- Lines one ear of an actuator's fork, so that a steel pin can swing there without grease or rattle.
- Datum: pin axis, at the middle of the fork.
- Ear: aluminium, from 3.1 mm outward to the fork's outside, which is a 25 mm cylinder square to the pin. Its eye is 13 mm, with a groove 14 mm across from 6.7 to 8.7 mm.
- Pin: 10 mm, turns slowly through part of a turn.
- A 6 mm lug moves in the fork's slot and must stay free.
- Load: 1,500 N on each bush at worst.
- It must stay in when the pin is drawn, and go in from outside by hand press.
- Two in each actuator: 60,000 a year.

Acetal slides dry on steel and is springy enough to snap in. Over the bush's full 9 mm or so, the mean pressure at the worst load is 1,500 / (10 x 9) = 17 MPa. That squeezes its 1.4 mm wall by only 17 / 2,800 x 1.4 = 0.01 mm.

Its outside is 13.08 mm, a light press in the eye. A barb ramps up to 13.7 mm and drops off in a ledge that catches in the groove. The ramp faces the slot, because the bush enters from outside. The bore is 10.2 mm and widens outward by only 0.01 mm a side, as draft; acetal comes off so short a polished core almost without draft. The pin then bears over the whole length. Half of that 0.01 mm shifts the pressure by 2,800 / 1.4 x 0.005 = 10 MPa, to about 27 MPa at the slot and 7 MPa at the outside. With 0.09 mm, a draft of just over half a degree, the wall would give far less than the bore opens: the pin would bear only on the inner 4 mm or so, at up to about 75 MPa.

The inner end stays 0.1 mm back from the slot, clear of the lug. The outer end is saddle-shaped, 0.05 mm below the fork's cylinder, so that nothing stands out to catch cloth. The mould parts at the barb's ledge, and a small flat on the barb takes the gate.

CAD program (CadQuery, mm):

```python
"""Clevis bush. The origin is on the pin's axis at the bush's inner end, 3.2 mm from the middle of the fork. Z points outward, and X runs along the fork's cylinder."""

import cadquery as cq

ROD_D = 25
CLEVIS_SLOT = 6.2
PIN_HOLE, EYE_D, EYE_LENGTH = 10.2, 13, 9.4  # the bore takes a 10 mm pin
EYE_X = CLEVIS_SLOT / 2 + 0.1
BARB = 0.35
BARB_Z = 5.4

r, crest, bore = EYE_D / 2 + 0.04, EYE_D / 2 + BARB, PIN_HOLE / 2

# (r, z) points of the turned shape
half_section = [
    (bore, 0),
    (r - 0.35, 0),
    (r, 0.7),
    (r, BARB_Z - 1.8),
    (crest, BARB_Z - 0.5),
    (crest, BARB_Z),
    (r, BARB_Z),
    (r, EYE_LENGTH - 1.2),
    (r - 0.03, EYE_LENGTH),
    (bore + 0.01, EYE_LENGTH),  # hardly any draft in the bore, so that the pin bears over its whole length
]
bush = cq.Workplane("XZ").polyline(half_section).close().revolve(360, (0, 0, 0), (0, 1, 0))

# its end follows the clevis
clevis = cq.Workplane("YZ").center(0, -EYE_X).circle(ROD_D / 2 - 0.05).extrude(EYE_D, both=True)
bush = bush.intersect(clevis)

# a flat on the barb takes the gate
flat = cq.Workplane("XY", origin=(0, -crest - 1, 0)).box(
    2 * r, crest + 1 - r - 0.06, EYE_LENGTH, centered=(True, False, False)
)
bush = bush.cut(flat)

result = bush
```
